The shaft guides the rotor of a flooded thruster motor, which runs at 3,600 rpm in sea water. Measured from the outer face of the rotor's end wall, which a propeller hub covers flush, the rotor's 5 mm bore is 3.9 mm long, two plastic bushes of 5 mm bore lie from 4 to 9 and from 32 to 37 mm, and a retaining collar of 5 mm bore with an M3 set screw sits from 37.1 to 43.1 mm. Motor torque passes from the rotor straight to the propeller, so the shaft has only to keep the rotor in line and hold it against 50 N that pulls it away from the bushes; 320 are needed a year.

With no torque to carry, fits and corrosion decide this part. It is turned from stainless 316, 44 mm long, so it ends 0.9 mm past the collar and flush with the rotor's face.

The journal is ground to 4.96 mm, which leaves 0.04 mm in the bushes for a film of water. The seat in the rotor is 5.03 mm, a 0.03 mm press fit. Because the seat is the thicker end, the journal slips through the rotor's bore unmarked before the press begins.

Only 3.5 mm of the seat has full diameter, so it is knurled to grip. The 50 N spread over π x 5 x 3.5 = 55 mm² is 0.9 MPa. The chamfer on the journal's end leads the shaft into rotor and collar.

CAD program (build123d, mm):

```python
"""Thruster shaft. Runs 0.04 under size in the bushes; its seat in the bell is 0.03 tight, and knurled."""

from math import radians, sin, tan
from build123d import *

SHAFT_D = 5
SHAFT_FRONT = -44
BELL_BOSS_Z = -3.9


def outline(corners, plane=Plane.XY):
    """A face through corners (u, v, radius)."""
    points, runs = [Vector(c[0], c[1]) for c in corners], []
    for k, corner in enumerate(corners):
        here, r = points[k], corner[2] if len(corner) > 2 else 0
        a, b = (points[k - 1] - here).normalized(), (points[(k + 1) % len(points)] - here).normalized()
        half = radians(a.get_angle(b)) / 2
        runs.append([here + a * (r / tan(half)), here + (a + b).normalized() * (r / sin(half) - r), here + b * (r / tan(half))] if r else [here])
    edges = [Edge.make_three_point_arc(*run) for run in runs if len(run) == 3]
    edges += [Edge.make_line(runs[k - 1][-1], run[0]) for k, run in enumerate(runs) if (runs[k - 1][-1] - run[0]).length > 1e-6]
    face = Face(Wire.combine(edges)[0])
    return plane.location * (face if face.normal_at().Z > 0 else -face)


def turned(profile, mode=Mode.ADD):
    """Revolves corners (radius, z) about z."""
    revolve(outline(profile, Plane.XZ), Axis.Z, mode=mode)


run, tight = SHAFT_D / 2 - 0.02, SHAFT_D / 2 + 0.015
with BuildPart() as shaft:
    turned([(0, 0), (tight - 0.3, 0), (tight, -0.3), (tight, BELL_BOSS_Z + 0.1), (run, BELL_BOSS_Z), (run, SHAFT_FRONT + 0.4), (run - 0.4, SHAFT_FRONT), (0, SHAFT_FRONT)])

result = shaft.part
```
